- Protects four thin wires where they leave a hollow aluminium stub and bend sideways, in a robot joint that swings 92.5° each way.
- Measured from the stub's tip, z = 0: the stub's bore is 12 mm up to z = 7.4, where it opens on a flat floor.
- A fixed connector, 5.6 × 7.1 mm, stands on the axis up to z = 3.3. The stub turns round it, and nothing may touch it.
- A 4 × 5.6 mm plug must pass through from above.
- A screw post stands on the floor 7.4 mm from the axis.
- A cover's rib comes down to z = 8.4, 5.5 to 7.9 mm from the axis.
- Dry, indoors. 6,000 a year.

Wires that flex over a machined aluminium edge would chafe through, so the liner has to be smooth, slippery and round at the mouth. Acetal does that, and moulding suits a small piece in these numbers.

The connector sets the bore. Its diagonal is 9.04 mm, so a bore of 10 mm, opening to 10.2 at the tip, clears it by about half a millimetre as the stub turns. The outside tapers from 11.8 to 11.6 mm, drops freely into the 12 mm bore and leaves a wall of 0.7 to 0.9 mm.

A flange of 14.4 × 0.8 mm rests on the floor, just inside the post. The rib above it leaves 0.2 mm, so the liner can't climb out and needs no glue. The mouth is rounded by 1.2 mm where the wires bend. The mould parts under the flange.

CAD program (CadQuery, mm):

```python
"""Cable liner, tip down. Z counts from the joint's centre: the stub's tip, z = 0 in the brief, is at 15.8 here."""

import cadquery as cq

SEAM = 0.2  # play in the stub's bore, on the diameter: once under the flange, twice at the tip
IDLER_Z = 15.8
CHANNEL_FLOOR = 23.2
LINER_D = 12
LINER_BORE = 10
LINER_FLANGE_D = 14.4
LINER_FLANGE_T = 0.8
LINER_MOUTH_R = 1.2


def half_section(*corners):
    """The sketch that a round piece is revolved from: (diameter, z) at each corner."""
    return cq.Workplane("XZ").polyline([(d / 2, z) for d, z in corners]).close()


top = CHANNEL_FLOOR + LINER_FLANGE_T
liner = (
    half_section((LINER_BORE + 0.2, IDLER_Z), (LINER_D - 2 * SEAM, IDLER_Z), (LINER_D - SEAM, CHANNEL_FLOOR), (LINER_FLANGE_D, CHANNEL_FLOOR),
                 (LINER_FLANGE_D, top), (LINER_BORE, top))
    .revolve(360, (0, 0, 0), (0, 1, 0))
    .edges(cq.selectors.RadiusNthSelector(0))
    .fillet(LINER_MOUTH_R)  # the wires bend over it
)

result = liner
```
